Behind each rear mudguard of our barn robot sits a small aluminium hood that carries a reflector. Its two ends are open and would fill with manure. Please design the closing piece.

All sizes are from the mudguard arch's centre:
- the arch's outside is a cylinder of 405 mm radius
- the hood's inner faces lie 377 mm behind the centre and 247 mm above it, and meet in a bend of 4 mm inside radius
- the hood's sheet is 3 mm thick and reaches the arch at both its edges

The piece only keeps dirt and water out and stiffens the hood against knocks. It will be hosed down. One shape should do for both ends and both sides of the robot: 400 a year.

The gap to close is a three-cornered space between two flat faces and the arch. A flat plate fills it, and since a flat plate has no hand, one shape serves all four places.

I cut it from the hood's own sheet, 3 mm 5052-H32, so that equal thicknesses meet in the weld. The long side is a 405 mm arc that sits on the mudguard. The outer corner has a 4 mm radius to nest in the hood's bend.

Run to full points, the two tips would burn away under the torch. I cut them blunt, to about 8 mm at the top and 4 mm at the bottom, which leaves a piece 50 × 89 mm overall. Weld metal fills the small corners beyond them. Laser cutting makes the arc at no extra cost. Edges are tumbled, and the piece is powder coated with the mudguard after welding.

CAD program (FreeCAD, mm):

```python
"""Pod cheek."""

import math

import FreeCAD as App
import Part
from FreeCAD import Vector

GUARD_R = 405
POD_BACK = 380
POD_TOP = 250
POD_T = 3


def on_arch(v):
    return math.sqrt(GUARD_R**2 - v**2)


back, top = POD_BACK - POD_T, POD_TOP - POD_T
front, bottom = on_arch(top) + 6, on_arch(back) + 10

cheek = Part.makeBox(back - front, top - bottom, POD_T, Vector(-back, bottom, 0))
corner = Vector(-back, top, POD_T / 2)
cheek = cheek.makeFillet(POD_T + 1, [e for e in cheek.Edges if e.CenterOfMass.distanceToPoint(corner) < 0.01])
cheek = cheek.cut(Part.makeCylinder(GUARD_R, POD_T + 2, Vector(0, 0, -1)))

result = cheek
Part.show(result)
```
